A turntable runs in a crossed-roller bearing whose outer ring is split in two. The ring must be held together and in its seat from above.

- Bearing: 36 mm outside; the outer ring's end face reaches inward to 28.2 mm and stands 0.1 mm above the aluminium deck round it.
- Turning parts: the inner ring and a 26 mm neck pass through the middle and must not be touched.
- Room outside: a motor stands 24 mm from the axis.
- Room above: parts turn 5 mm over the deck.
- The deck is 9.5 mm thick and free for threads between the bearing and the motor.
- Load: the bearing's preload, even all round, and a turntable of 3 N.
- Vacuum of 1e-6 mbar, bake 80 °C, close to an electron beam.
- 20 a year.

A flat ring does this job, so it is laser-cut from 2 mm stainless sheet, then countersunk and tumbled. No tool has to be made for 20 a year.

The outside is 47 mm, which leaves 0.5 mm to the motor. The 30 mm bore clears the neck by 2 mm all round and still covers 3 mm of the bearing's outer ring.

Because the bearing stands 0.1 mm proud, the ring presses on it before it can reach the deck. Eight M2 screws sit at radius 20.75 mm, with 1.75 mm of deck between thread and seat. They are 45 degrees apart, so the preload is spread evenly.

Countersunk heads keep the top flat, 2.1 mm above the deck. That leaves 2.9 mm below the turning parts.

CAD program (CadQuery, mm):

```python
"""Clamp ring."""

import cadquery as cq

CLEAR = {2: 2.4, 3: 3.4, 4: 4.5, 6: 6.6}
SINK = 2.24
SEAT_D, CLAMP_D, CLAMP_T, CLAMP_R, CLAMP_SCREWS = 30, 47, 2, 20.75, 8

ring = (
    cq.Workplane("XY")
    .circle(CLAMP_D / 2)
    .circle(SEAT_D / 2)
    .extrude(CLAMP_T)
    .faces(">Z")
    .workplane(origin=(0, 0, 0))
    .polarArray(CLAMP_R, 180 / CLAMP_SCREWS, 360, CLAMP_SCREWS)
    .cskHole(CLEAR[2], SINK * 2, 90)
)

result = ring
```
